This part is the back and sides of an indoor wall box for electrical gear. Datum: centre of the wall face, x right, y up, z out from the wall.

- Four M8 wall bolts at x ±175, y ±235.
- Two end plates, 417 wide over their laps, close the ends at y ±280. They lap 18 mm inside the back and the sides.
- A front cover, 410 × 540, rests at z 120. Four M5 screws hold it at x ±196, y ±230.
- Four M6 studs on the back, at x ±105 and y 123 and −203, carry the inner chassis.
- The filled box hangs on the wall bolts with 310 N.
- Room on the wall: 470 × 620.
- Dry indoor air; 2,000 a year.

The end plates close the ends, so the body can be one straight folded section, 420 wide, 120 deep and 560 long. I use 1.5 mm DC01 with powder coat. The load asks little of it: 310 N on four M8 bolts is 78 N each, or 78 / (8 × 1.5) = 6.5 MPa in bearing.

The front edges turn inward as 20 mm rims, which stiffen the sides and give the cover a flat seat at z 120. Their screw holes are 6.5 mm, so the M5 screws pass freely. The rims have no threads, because 1.5 mm sheet holds too few turns; nuts go behind them.

Every hole is plain and round. A laser cuts them with the outline, and four bends on the brake finish the shape. All bends share a 1 mm inner radius.

The model, in build123d:

```python
"""Body."""

from build123d import *

T = 1.5
BEND_R = 1
M5_LOOSE = 6.5
M8_CLEAR = 9
W = 420
H = 560
D = 120
RIM = 20
COVER_SCREWS = [(x, y) for x in (-196, 196) for y in (-230, 230)]
WALL_FIXINGS = [(x, y) for x in (-175, 175) for y in (-235, 235)]  # holes for M8 wall bolts
MID = T / 2


def channel(width, height, t=T):
    """A U on z = 0; a negative height hangs it under z = 0."""
    x, z = (width - t) / 2, t / 2 if height > 0 else -t / 2
    return [(-x, height), (-x, z), (x, z), (x, height)]


BODY_LINE = [(RIM - W / 2, D - MID), *channel(W, D - MID), (W / 2 - RIM, D - MID)]


def folded(line, t=T, radius=BEND_R):
    """The section of a sheet that is bent along a middle line."""
    with BuildSketch() as section:
        with BuildLine():
            if len(line) > 2:
                FilletPolyline(*line, radius=radius + t / 2)
            else:
                Line(*line)
        trace(line_width=t)
    return section.sketch


with BuildPart() as body:
    with BuildSketch(Plane.XZ):
        add(folded(BODY_LINE))
    extrude(amount=H / 2, both=True)
    with Locations(Plane.XY.offset(D)), Locations(*COVER_SCREWS):
        Hole(M5_LOOSE / 2, T)
    with Locations(*WALL_FIXINGS):
        Hole(M8_CLEAR / 2)

result = body.part
```
